- Carries two charging contacts in the steel flank of a battery vehicle, insulates them from it, and sets them flush with its outside.
- Datum: the middle of the opening in the flank.
- Flank: 1.9 mm steel, opening 92 × 62 with corners of 6, and an M4 screw 57 to each side.
- Contacts: copper plates 80 × 18 × 4.76 with corners of 5, one 16 above the datum and one 16 below. Each is held by a central M5 screw with nuts and a cable lug behind.
- 24 V, 30 A. A charger's sprung contacts press on the plates and slide along them as the vehicle drives up.
- Dry indoor air with some dust.
- 200 needed each year.

The contacts must neither touch the flank nor turn on their single screws. Acetal insulates, mills cleanly and keeps its size, so I mill the block from plate; at this number a mould wouldn't pay.

It lies behind the flank, 132 × 72, and overlaps the opening by 20 at the sides and 5 above and below. The side overlap takes the two M4 screws, whose holes stay almost 18 from the copper.

Each contact sits in a pocket 2.86 deep. The rest of its 4.76 is the flank's own 1.9, so its face comes out flush. The pocket is 0.4 larger than the plate, and its flanks take the charger's sliding force and keep the plate from turning. Between the pockets 13.6 mm of plastic remain. The block is 9.5 thick, which leaves 6.6 under the contacts for the M5 nuts to clamp.

CAD program (CadQuery, mm):

```python
"""Charge block. Lies inside the skin and holds the contacts flush with the flank.
The origin is on the block's back face, 11.4 behind the middle of the opening at the flank's outside; y points up, z outward."""

import cadquery as cq

CLEAR = {2.5: 2.9, 3: 3.4, 4: 4.5, 5: 5.5, 6: 6.6, 8: 9}
SIDES = (-1, 1)
SKIN = 1.9
PLATE = 4.76
CHARGE_W = 132
CHARGE_H = 72
CHARGE_T = 9.5
CHARGE_R = 6
CHARGE_SCREW = 57
CONTACT_Z = 16
CONTACT_W = 80
CONTACT_H = 18
CONTACT_R = 5
CONTACT_SUNK = PLATE - SKIN
CONTACT_PLAY = 0.4

contacts = (
    cq.Workplane("XY", origin=(0, 0, CHARGE_T))
    .pushPoints([(0, side * CONTACT_Z) for side in SIDES])
    .rect(CONTACT_W + CONTACT_PLAY, CONTACT_H + CONTACT_PLAY)
    .extrude(-CONTACT_SUNK)
    .edges("|Z")
    .fillet(CONTACT_R)
)

result = (
    cq.Workplane("XY")
    .box(CHARGE_W, CHARGE_H, CHARGE_T, centered=(True, True, False))
    .edges("|Z")
    .fillet(CHARGE_R)
    .cut(contacts)
    .faces(">Z")
    .workplane(origin=(0, 0, 0))
    .pushPoints([(0, side * CONTACT_Z) for side in SIDES])
    .hole(CLEAR[5])
    .pushPoints([(side * CHARGE_SCREW, 0) for side in SIDES])
    .hole(CLEAR[4])
)
```
